This bar carries one end of a handrail and slides sideways to set the width between two rails. Distances run outward from the axis of the rail's upright.

- The upright has a spigot 11.9 mm in diameter and 20 mm long, which enters from above.
- The bar slides in a guide of 26 mm bore and 100 mm length. The guide lies from 8 to 108 mm at the widest setting and from 68 to 168 mm at the narrowest.
- It must turn in the guide by 2 degrees while one end of the rail is raised.
- A knob's 90 degree cone point meets the bar from the side, at 85 mm when widest and 145 mm when narrowest. It must lock every 10 mm.
- At the narrowest setting a 32 mm end disc, held by an M6 screw, stops on the guide.
- Inward, bar and end cap may reach 25 mm.
- Load: 1,613 N down at the upright.
- Wiped daily; 240 a year.

Because the bar must both slide and turn, it is round: 25 mm bright stainless 304 in the 26 mm bore. At the narrowest setting the load hangs 68 mm outside the guide. That gives 1,613 × 68 = 110 N m, or 72 MPa.

The bar runs from 20 mm inside the upright's axis to 168 mm outside it, 188 mm in all. Its outer end therefore meets the end of the guide at the narrowest setting, where the disc stops it. That end is tapped M6, 13 mm deep. The inner end has an 8 mm hole for a push-in cap.

A 12 mm cross hole takes the upright's spigot, which is welded in. It lies under the load, where the bending moment is smallest. The hole goes right through the 25 mm bar, because the same bar serves both ends of a rail, and at one end its other side is up. The 20 mm spigot alone would leave a pocket 5 mm deep on the underside, which wiping does not clean. So once the spigot is in, this pocket is filled with TIG weld from below and ground flush. The program draws the bar before welding, with the hole open.

Seven conical dimples, 8 mm wide at 10 mm pitch, run from 85 to 145 mm. The knob's point locks in them by shape, not by friction alone. It then also keeps the bar from turning, so both knobs of a rail must be backed off two turns before one end is raised. The dimples are on the side of the bar, where vertical load bends it least.

The ends are worked on the lathe, the cross hole and dimples in a jig.

The part in CadQuery (millimetres):

```python
"""Cross bar. z runs outward from the upright's axis; the upright lies along y, and the knob meets the bar from +x."""

import math
import cadquery as cq

TUBE = 50
POST_X = 380
LEAD_IN = 0.5
HANDRAIL_D = 40
HANDRAIL_X = 285
STANCHION_D = 16
SPIGOT_HOLE = 12
HAND_GAP, WIDTH_PITCH, WIDTH_STEPS = 40, 10, 6
WIDTH_OUT = POST_X - TUBE / 2 - HAND_GAP - HANDRAIL_D / 2 - HANDRAIL_X
WIDTH_IN = WIDTH_PITCH * WIDTH_STEPS - WIDTH_OUT
GUIDE_L = 100
GUIDE_X = HANDRAIL_X + WIDTH_OUT + (STANCHION_D + GUIDE_L) / 2
BAR_D, BAR_INNER, BAR_OUTER = 25, 265, GUIDE_X + GUIDE_L / 2 + WIDTH_IN
BAR_TAP = (6, 13, 17)
BAR_PLUG_HOLE = 8
BAR_PLUG_DEPTH = 8
DIMPLE_D, DIMPLE_PILOT, DIMPLE_DEPTH = 8, 3, 3  # the knob's point sits in one at each width
DIMPLES = [POST_X - HANDRAIL_X - WIDTH_OUT + step * WIDTH_PITCH for step in range(WIDTH_STEPS + 1)]
COARSE = {4: 0.7, 5: 0.8, 6: 1, 8: 1.25, 10: 1.5, 12: 1.75}


def turned(points):
    """A profile of (radius, z) points turned about z."""
    return cq.Workplane("XZ").polyline(points).close().revolve(360, (0, 0), (0, 1))


def blind_hole(d, depth):
    """A drilled hole with its 118 degree point, down from the origin."""
    point = d / 2 / math.tan(math.radians(59))
    return turned([(0, 0), (d / 2, 0), (d / 2, -depth), (0, -depth - point)])


def tapped_hole(d, thread_depth, hole_depth):
    thread = cq.Workplane("XY").circle(d / 2).extrude(-thread_depth)
    return thread.union(blind_hole(d - COARSE[d], hole_depth))


bar = (
    cq.Workplane("XY", origin=(0, 0, BAR_INNER - HANDRAIL_X))
    .circle(BAR_D / 2)
    .extrude(BAR_OUTER - BAR_INNER)
    .edges("%CIRCLE")
    .chamfer(LEAD_IN)
)

# right through, as either side may be up; weld fills it below the spigot
bar = bar.cut(cq.Workplane("XZ").circle(SPIGOT_HOLE / 2).extrude(BAR_D, both=True))

# the 90 degree cone runs on 1 mm beyond the bar's surface
dimple = turned([(0, 1), (DIMPLE_D / 2 + 1, 1), (0, -DIMPLE_D / 2)])
pilot = blind_hole(DIMPLE_PILOT, DIMPLE_DEPTH)
for z in DIMPLES:
    for tool in (dimple, pilot):
        bar = bar.cut(tool.rotate((0, 0, 0), (0, 1, 0), 90).translate((BAR_D / 2, 0, z)))

bar = bar.cut(tapped_hole(*BAR_TAP).translate((0, 0, BAR_OUTER - HANDRAIL_X)))
bar = bar.cut(
    blind_hole(BAR_PLUG_HOLE, BAR_PLUG_DEPTH)
    .rotate((0, 0, 0), (1, 0, 0), 180)
    .translate((0, 0, BAR_INNER - HANDRAIL_X))
)

result = bar
```
